A drone's motor hangs upside down in a plastic pod. I need the piece between them, so that the plastic carries no screw load.

Datum: the rotor axis, and the motor's mounting face, which looks up. The motor's base is 49 mm across, with four M3 threads, 4 mm deep, on a 25 mm circle at 0, 90, 180 and 270°. M3 × 8 screws go in from above and must not come out below the threads, because the windings are there. The shaft ends in a 13 mm bore at the axis, with a 7 mm clip on it that should stay in reach.

From above, four M3 screws at (±17, ±17) come through 6 mm metal sleeves in the pod, which stand on this piece. They reach 5.5 mm below the sleeves. The rim of the motor's base has a notch of 8 mm radius under each, so their tips may come out below this piece.

Thrust is 32 N upward, torque 0.65 N m. The pod leaves a 70 mm circle, cut off at x = -25.5. We use 240 a year.

The two screw patterns lie 45° apart, so the piece is a round hub with four arms between the motor's screws. It is laser-cut from 6061-T6 plate; the small holes are then drilled and tapped in a jig, and it is anodised.

The motor screws fix the thickness. With 8 mm screws and 4 mm of thread in the motor, a 4 mm plate uses the whole thread and lets nothing through to the windings. It also gives the pod's screws eight turns of M3 in the arms' ends. Thrust puts only 8 N on each arm, so strength doesn't decide.

The hub is 34 mm across and holds the 25 mm circle of 3.4 mm holes. The arms are 9 mm wide, which backs the 6 mm sleeves fully, and blend into the hub with 3 mm radii. Their tips reach 28.5 mm from the axis, inside the pod's 35. A 12 mm eye in the middle leaves the shaft's clip in reach.

The part in build123d (millimetres):

```python
"""Motor adapter."""

from math import cos, hypot, radians, sin, sqrt
from build123d import *

M3 = 3
M3_CLEAR = 3.4
POD_SCREWS = 34
ADAPTER_T, ADAPTER_HUB_D, ADAPTER_ARM_W, ADAPTER_EYE_D = 4, 34, 9, 12
MOTOR_PCD = 25


def quarters(x, y):
    return [(x, y), (-x, y), (-x, -y), (x, -y)]


def turned(x, y, angle):
    a = radians(angle)
    return x * cos(a) - y * sin(a), x * sin(a) + y * cos(a)


POD_HOLES = quarters(POD_SCREWS / 2, POD_SCREWS / 2)
MOTOR_HOLES = [turned(MOTOR_PCD / 2, 0, a) for a in (0, 90, 180, 270)]

with BuildPart() as adapter:
    with BuildSketch() as plan:
        Circle(ADAPTER_HUB_D / 2)
        for a in (45, 135):
            SlotCenterToCenter(POD_SCREWS * sqrt(2), ADAPTER_ARM_W, rotation=a)
        fillet([v for v in plan.vertices() if abs(hypot(v.X, v.Y) - ADAPTER_HUB_D / 2) < 0.01 and min(abs(v.X), abs(v.Y)) > 1], 3)
        Circle(ADAPTER_EYE_D / 2, mode=Mode.SUBTRACT)
        with Locations(*MOTOR_HOLES):
            Circle(M3_CLEAR / 2, mode=Mode.SUBTRACT)
        with Locations(*POD_HOLES):
            Circle(M3 / 2, mode=Mode.SUBTRACT)
    extrude(amount=ADAPTER_T)

result = adapter.part
```
